In the base joint of a handling robot, a motor pinion drives a large gear that turns the reducer's hollow input. Design that large gear. Heights are from the top face of the input, upward positive.

- Reducer input: 170 mm outside diameter, with six M8 threads on a 148 mm circle in its top face. It must centre the gear.
- Motor pinion: 24 teeth, module 3, 20° pressure angle, 171 mm from the gear's axis, teeth from −7 to +25.
- Ratio 3.75 to 1.
- A 100 × 125 × 13 ball bearing supports the gear on a fixed sleeve. The bearing's top face lies at +24.
- A ceiling lies at +32; no screw head may stand above the gear.
- Pinion torque 48 N m steady and 90 N m at peak; gear speed about 390 rpm.
- Runs in grease, both ways.
- 300 a year.

The ratio asks for 24 × 3.75 = 90 teeth, so the pitch diameter is 270 mm. At peak the tooth force is 90 / 0.036 = 2500 N. Over a 28 mm face that gives 2500 / (28 × 3 × 0.44) = 68 MPa at the root. Bending is mild and wear decides, so I use 42CrMo4, turned, hobbed and induction hardened. The teeth are 0.15 mm thin for backlash.

A 170 mm recess, 4 mm deep, drops over the reducer input and centres the gear. The bearing seat opens at the top and stops on a shoulder of 116 mm bore. Recess and bearing seat are ground, since both decide how true the teeth run.

The six M8 heads sink into counterbores 14 mm wide and 9 mm deep. These leave 15 mm of steel under the heads and 4.5 mm between counterbore and bearing seat.

The model, in CadQuery:

```python
"""Centre gear. z = 0 is its underside, 4 mm below the top face of the reducer input."""

import math
import cadquery as cq

CLEARANCE = {4: 4.5, 5: 5.5, 6: 6.6, 8: 9, 10: 11, 12: 13.5, 16: 17.5, 20: 22}
GRIP = 0.03
J1_PINION_D = 170
J1_MODULE = 3
J1_GEAR_TEETH = 90
J1_BACKLASH = 0.15
GEAR_W = 28
GEAR_PILOT = 4
SLEEVE_BEARING = (100, 125, 13)  # 61820


def above(z):
    return cq.Workplane("XY", origin=(0, 0, z))


def polar(r, angle):
    return r * math.cos(math.radians(angle)), r * math.sin(math.radians(angle))


def ring(pcd, count):
    return [polar(pcd / 2, 180 / count + k * 360 / count) for k in range(count)]


GEAR_RING = ring(148, 6)


def teeth(count, module=J1_MODULE, backlash=J1_BACKLASH):
    """Involute spur teeth of 20 degrees, the first one on +x."""
    pitch = module * count / 2
    base, root, tip = pitch * math.cos(math.radians(20)), pitch - 1.25 * module, pitch + module
    involute = lambda r: math.tan(math.acos(base / r)) - math.acos(base / r)
    half = lambda r: math.degrees((math.pi * module / 2 - backlash) / (2 * pitch) + involute(pitch) - involute(max(r, base)))
    start = max(base, root + 0.5)
    radii = [start + (tip - start) * f for f in (0, 0.2, 0.55, 1)]
    step = 360 / count
    at = lambda r, angle: cq.Vector(*polar(r, angle))
    tooth = [
        cq.Edge.makeLine(at(root, -half(start)), at(start, -half(start))),
        cq.Edge.makeSpline([at(r, -half(r)) for r in radii]),
        cq.Edge.makeThreePointArc(at(tip, -half(tip)), at(tip, 0), at(tip, half(tip))),
        cq.Edge.makeSpline([at(r, half(r)) for r in reversed(radii)]),
        cq.Edge.makeLine(at(start, half(start)), at(root, half(start))),
        cq.Edge.makeThreePointArc(at(root, half(start)), at(root, step / 2), at(root, step - half(start))),
    ]
    origin, axis = cq.Vector(0, 0, 0), cq.Vector(0, 0, 1)
    return cq.Wire.assembleEdges([edge.rotate(origin, axis, k * step) for k in range(count) for edge in tooth])


gear = (
    cq.Workplane("XY")
    .add(teeth(J1_GEAR_TEETH))
    .toPending()
    .extrude(GEAR_W)
    .copyWorkplane(above(0))
    .circle((SLEEVE_BEARING[1] - 9) / 2)
    .cutBlind(GEAR_W)
    .copyWorkplane(above(0))
    .circle(J1_PINION_D / 2)
    .cutBlind(GEAR_PILOT)
    .copyWorkplane(above(GEAR_W))
    .circle((SLEEVE_BEARING[1] - GRIP) / 2)
    .cutBlind(-SLEEVE_BEARING[2])
    .copyWorkplane(above(GEAR_W))
    .pushPoints(GEAR_RING)
    .cboreHole(CLEARANCE[8], 14, 9)
)

result = gear
```
